At the front of a washed-down electric actuator, one piece closes the body round a moving 20 mm rod and holds what guides and wipes it there. Distances are in mm from its front face.

- Body: a 37 bore, 21.5 long, with a shoulder behind and a circlip in front.
- O-ring on the outside: 34.5 × 1.5.
- Scraper: 27 × 5, flush with the front.
- Felt ring: 28 outside, 3 thick.
- Guide bush: 24 outside, 12 long, from 11 to 23; it carries 106 N sideways.
- M6 grease screw from the top at 15, feeding the bush.
- Clocking pin: 2 × 12, 16.1 below the axis, standing 7 out of the rear into a 2.2 wide groove in the body, to line up the grease screw.
- An end-stop ring behind pushes forward with up to 0.9 kN.
- 1,500 a year.

Nearly all the fits are round and share one axis, so I turn the cover from 6061-T6 bar and anodise it black against washing. The outside is 36.96, a close slide in the 37 bore, and its front face bears on the circlip when the end stop is hit.

From the front come the scraper's 27 mm seat, a 2 mm wall, the felt's groove from 7 to 10, a 1 mm wall and the bush's 24 mm seat. The walls are bored to 21, so the rod touches only the parts meant for it.

The O-ring's groove lies at 3 to 5, ahead of the grease hole, so water from the front is stopped before it. The M6 thread runs straight through to the bush. The pin's hole is reamed 1.98 for a press fit and 5 deep. It is made in one jig with the grease thread, since the pin's only task is to bring that thread under the body's hole.

The model, in build123d:

```python
"""Rod cover. Its front face lies on z = 0; z runs to the rear and y is up."""

import math
from build123d import *

DRILL_POINT = 140
MOUTH = 0.25  # chamfer of the clocking pin's hole
EDGE = 0.3
LEAD_IN = 0.5
PILOT_PLAY = 0.04
O_GROOVE_DEPTH = 1.2
O_GROOVE_W = 2
SEAT_D = 37
ROD_GREASE_X, ROD_GREASE_M = 19, 6
ROD_D = 20
ROD_COVER_X = 4
ROD_COVER_L = 21.5
ROD_COVER_BORE, ROD_COVER_O_AT = 21, 3
CLOCK_PIN_D = 2
CLOCK_PIN_R = 16.1
CLOCK_PIN_IN = 5  # what stands out enters the body's groove before the O-ring grips
CLOCK_HOLE_D, CLOCK_DRILL_D, CLOCK_DRILLED_L = CLOCK_PIN_D - 0.02, 1.8, 6  # press-fit reamer
SCRAPER_D, SCRAPER_L = 27, 5
FELT_AT, FELT_D, FELT_T = 7, 28, 3
BUSH_D = 24
BUSH_L = 12
BUMPER_SPIGOT_L = 1.5  # the bush's end stands so far out of the rear, and the end-stop ring is stretched over it
BUSH_AT = ROD_COVER_L + BUMPER_SPIGOT_L - BUSH_L
UP = (Align.CENTER, Align.CENTER, Align.MIN)


def ring(bore, outside, start, length):
    """A plain ring about z."""
    with BuildPart() as part:
        with BuildSketch(Plane.XY.offset(start)):
            Circle(outside / 2)
            Circle(bore / 2, mode=Mode.SUBTRACT)
        extrude(amount=length)
    return part.part


def turned(outline):
    """A solid of revolution about z from (diameter, z) corners."""
    with BuildPart() as part:
        with BuildSketch(Plane.XZ):
            with BuildLine():
                Polyline(*[(d / 2, z) for d, z in outline], close=True)
            make_face()
        revolve(axis=Axis.Z)
    return part.part


def point_length(d):
    """Length of a drill's point."""
    return d / 2 / math.tan(math.radians(DRILL_POINT / 2))


def rim(part, d, z):
    """The round edges of diameter d at height z."""
    return [e for e in part.edges().filter_by(GeomType.CIRCLE) if abs(e.radius - d / 2) < 1e-4 and abs(e.arc_center.Z - z) < 1e-4]


def facing(x=0, y=0, z=0, way=(0, 0, 1)):
    """A place on a face whose outward normal is way."""
    return Location(Plane((x, y, z), z_dir=way))


outside = SEAT_D - PILOT_PLAY
with BuildPart() as cover:
    add(turned([(ROD_COVER_BORE, 0), (outside, 0), (outside, ROD_COVER_L), (ROD_COVER_BORE, ROD_COVER_L)]))
    Cylinder(SCRAPER_D / 2, SCRAPER_L, align=UP, mode=Mode.SUBTRACT)
    with Locations((0, 0, BUSH_AT)):
        Cylinder(BUSH_D / 2, BUSH_L, align=UP, mode=Mode.SUBTRACT)
    chamfer(rim(cover, outside, ROD_COVER_L) + rim(cover, SCRAPER_D, 0) + rim(cover, BUSH_D, ROD_COVER_L), LEAD_IN)
    chamfer(rim(cover, outside, 0), EDGE)
    add(ring(ROD_D, FELT_D, FELT_AT, FELT_T), mode=Mode.SUBTRACT)
    add(ring(SEAT_D - 2 * O_GROOVE_DEPTH, SEAT_D, ROD_COVER_O_AT, O_GROOVE_W), mode=Mode.SUBTRACT)
    # the grease screw's thread leads to the bush
    with Locations(facing(0, 0, ROD_GREASE_X - ROD_COVER_X, (0, 1, 0))):
        Cylinder(ROD_GREASE_M / 2, SEAT_D, align=UP, mode=Mode.SUBTRACT)
    # reamed hole for the clocking pin
    with Locations((0, -CLOCK_PIN_R, ROD_COVER_L)):
        add(turned([(0, 0), (CLOCK_HOLE_D + 2 * MOUTH, 0), (CLOCK_HOLE_D, -MOUTH), (CLOCK_HOLE_D, -CLOCK_PIN_IN), (CLOCK_DRILL_D, -CLOCK_PIN_IN),
                    (CLOCK_DRILL_D, -CLOCK_DRILLED_L), (0, -CLOCK_DRILLED_L - point_length(CLOCK_DRILL_D))]), mode=Mode.SUBTRACT)

result = cover.part
```
